A servo senses the angle of its output gear with a potentiometer. This small link joins the two, and any play in it becomes a steering error.

- Gear side: a blind pocket in steel, 6.2 x 4.2 mm with round ends and 2.2 mm deep, open downward. The link must stay in it.
- Potentiometer side: a 3 mm shaft with two flats, 1.5 mm apart and 2 mm long, entering from below. The gear is lowered over it blind.
- The two axes may be slightly out of line, and the potentiometer must not be strained.
- The torque is only the potentiometer's own friction. Travel is 90° each way.
- 20,000 a year, in a greased gearbox.

No play and some misalignment call for a fit that yields. Acetal does that, slides well and moulds cheaply at this size.

The outside follows the pocket but is 0.05 mm larger, so it presses in and stays. It is 2.1 mm high, and a 0.3 mm chamfer starts it.

The slot is 3.2 x 1.7 mm, 0.1 mm clear of the blade all round. Six small round ribs close that gap: two on each flat and one at each end. They stand 0.04 mm into the blade's space, so they crush to fit each shaft, remove the play and give a little when it runs out of line. A plain tight slot would depend on the tolerance of both parts.

At the mouth a 45° funnel, 0.2 mm wider on each side, guides the blade in when the gear is lowered.

The model, in CadQuery:

```python
"""Coupler."""

import cadquery as cq

LEAD_IN = 0.3
FLOOR_R = 0.3
BLADE_T = 1.5
POCKET_L = 6.2
POCKET_W = 4.2
COUPLER_H = 2.1
COUPLER_PRESS = 0.05
SLOT_L, SLOT_W, CRUSH_R, CRUSH_PITCH, CRUSH, SLOT_LEAD = 3.2, 1.7, 0.35, 1.9, 0.08, 0.4
POT_SHAFT_D = 3

body = (
    cq.Workplane("XY")
    .slot2D(POCKET_L + COUPLER_PRESS, POCKET_W + COUPLER_PRESS)
    .extrude(COUPLER_H)
    .faces(">Z")
    .edges()
    .chamfer(LEAD_IN)
)

end_x = (POT_SHAFT_D - CRUSH + 2 * CRUSH_R) / 2
slot = (
    cq.Sketch()
    .rect(SLOT_L, SLOT_W)
    .vertices()
    .fillet(FLOOR_R)
    .reset()
    .rarray(CRUSH_PITCH, BLADE_T - CRUSH + 2 * CRUSH_R, 2, 2)
    .circle(CRUSH_R, mode="s")
    .reset()
    .push([(-end_x, 0), (end_x, 0)])
    .circle(CRUSH_R, mode="s")
    .reset()
)
body = body.cut(cq.Workplane("XY").placeSketch(slot).extrude(COUPLER_H))

# The funnel turns the blade into line
mouth = (
    cq.Sketch()
    .rect(SLOT_L + SLOT_LEAD, SLOT_W + SLOT_LEAD)
    .vertices()
    .fillet(2 * FLOOR_R)
    .reset()
)
result = body.cut(cq.Workplane("XY").placeSketch(mouth).extrude(SLOT_LEAD, taper=45))
```
